Air at up to 10 bar drives this piston both ways in a 40 mm anodised aluminium bore, which its own metal must never touch. It carries two lip seals, 32 x 40 x 3.5 mm, one facing each end, and a split guide ring for an ISO 10766 groove 36.9 mm across and 4 mm wide. It sits on a 9.97 mm journal between the shoulder of a 15.97 mm rod in front and an M10 nut behind that clamps with 6 kN; a 10 x 1.5 O-ring must stop air from creeping along the rod. The end stops are 45 mm apart and the stroke is 25 mm. One is needed per cylinder, 1,500 a year.

Stops 45 mm apart and a 25 mm stroke leave 20 mm of length, and the grooves just fill it: 4 mm for each seal and for the guide ring, with four lands of 2 mm. The guide ring is in the middle, between the seals.

The outside is 39.3 mm, 0.35 mm clear of the bore all round, so only the ring and seals touch it.

The O-ring lies in a 12.4 mm counterbore, 2 mm deep, in the front face, where the rod's shoulder closes it. That squeezes the cord by about a fifth and needs no inside groove. About 53 mm² of face remains under the shoulder, so 6 kN presses it with 114 MPa, which 6061-T6 bears.

It is turned from bar, with the outside, grooves and 10 mm bore in one chucking so that they run true. The parted face is cleaned up afterwards, and tumbling takes off the burrs that would cut a seal.

CAD program (OpenSCAD, mm):

```openscad
// Piston.

$fn = 96;

BORE = 40;
STROKE = 25;
EDGE = 0.3;
SQUEEZE = 0.2;
BARREL_L = 62;
SPIGOT_L = 6;
BUMPER_PROUD = 2.5;
PISTON_D = BORE - 0.7;
PISTON_BORE = 10;
PISTON_L = BARREL_L - STROKE - 2 * (SPIGOT_L + BUMPER_PROUD);
LAND = 2;
CUP_GROOVE_D = 32;
CUP_GROOVE_W = 4;
BAND_GROOVE_D = 36.9;  // ISO 10766 groove for a guide ring
BAND_GROOVE_W = 4;
ROD_CORD = 1.5;  // O-ring 10 x 1.5
RING_SEAT_D = PISTON_BORE + 2 * ROD_CORD * (1 - SQUEEZE);
RING_SEAT_L = 2;

eps = 0.01;

// A plain ring along Z: the shape of a groove.
module ring(inside, outside, start, length) {
    translate([0, 0, start])
        difference() {
            cylinder(d = outside, h = length);
            translate([0, 0, -eps])
                cylinder(d = inside, h = length + 2 * eps);
        }
}

// The turned blank, with its bore, ring seat and chamfered rims.
module blank() {
    rotate_extrude()
        polygon([
            [PISTON_BORE / 2 + EDGE, 0],
            [PISTON_D / 2 - EDGE, 0],
            [PISTON_D / 2, EDGE],
            [PISTON_D / 2, PISTON_L - EDGE],
            [PISTON_D / 2 - EDGE, PISTON_L],
            [RING_SEAT_D / 2 + EDGE, PISTON_L],
            [RING_SEAT_D / 2, PISTON_L - EDGE],
            [RING_SEAT_D / 2, PISTON_L - RING_SEAT_L],
            [PISTON_BORE / 2, PISTON_L - RING_SEAT_L],
            [PISTON_BORE / 2, EDGE],
        ]);
}

module piston() {
    difference() {
        blank();
        for (z = [LAND, PISTON_L - LAND - CUP_GROOVE_W])
            ring(CUP_GROOVE_D, BORE, z, CUP_GROOVE_W);
        ring(BAND_GROOVE_D, BORE, (PISTON_L - BAND_GROOVE_W) / 2, BAND_GROOVE_W);
    }
}

piston();
```
